Two beams per machine carry a vacuum chamber inside a welded steel frame; that makes 40 a year.

Each beam runs from front to back between two rails whose facing sides are 690 apart. The rails are 50 high, and the beam must be flush with them above and below. Take the front rail's inner face as the datum. The chamber stands on four pillars, two on each beam: at 221 and 421 on the left one, at 151 and 491 on the right one. Each pillar has a shank of 24.5 diameter that passes down through the beam's full height, on its centre line, and takes the clamping force of an M12 screw. The pillar's 36 mm shoulder rests on top.

Allow 900 N per pillar on the left beam and 1100 N on the right. The frame is welded, then painted. I'd like one part number for both sides.

A 50 × 50 × 3 box tube in S235 is flush with the rails and welds straight to them. It is sawn to 690, then drilled.

To serve both sides, every beam gets all four holes, at 151, 221, 421 and 491, though only two are used. They are 25 across, a 0.5 fit on the shanks, and go through both walls. The shanks take the screws' clamping, so the tube isn't crushed.

The left beam bends more, as its pillars stand nearer the middle. Its moment is 837 N × 269 mm = 225 N m at the hole at 421. There the holes cut the section modulus from 8,000 to 4,700 mm³, which gives 48 MPa. That is low for S235, so the tube needs no stiffening.

The part in CadQuery (millimetres):

```python
"""Chamber bearer. The origin is the beam's middle, y runs to the rear: the front rail's inner face is at y = -345."""

import cadquery as cq

TUBE, TUBE_WALL, TUBE_R = 50, 3, 4
FRAME_REAR = 800
BROW_Y = 10  # front face of the front rail; this, FRAME_REAR and CY are in the machine's y, where the beam's middle is at LINTEL_Y
CY = 381
BASE_POSTS = [-100, 100, -170, 170]

LINTEL_SPAN = FRAME_REAR - BROW_Y - 2 * TUBE
LINTEL_Y = (BROW_Y + FRAME_REAR) / 2
POST_SHANK = 24.5


def box_tube(length, w=TUBE, h=TUBE, wall=TUBE_WALL):
    outer = cq.Workplane("XY").box(w, length, h).edges("|Y").fillet(TUBE_R)
    inner = cq.Workplane("XY").box(w - 2 * wall, length, h - 2 * wall).edges("|Y").fillet(TUBE_R - wall)
    return outer.cut(inner)


def make_chamber_bearer():
    posts = (
        cq.Workplane("XY")
        .pushPoints([(0, CY + y - LINTEL_Y) for y in BASE_POSTS])
        .circle((POST_SHANK + 0.5) / 2)
        .extrude(TUBE / 2, both=True)
    )
    return box_tube(LINTEL_SPAN).cut(posts)


result = make_chamber_bearer()
```
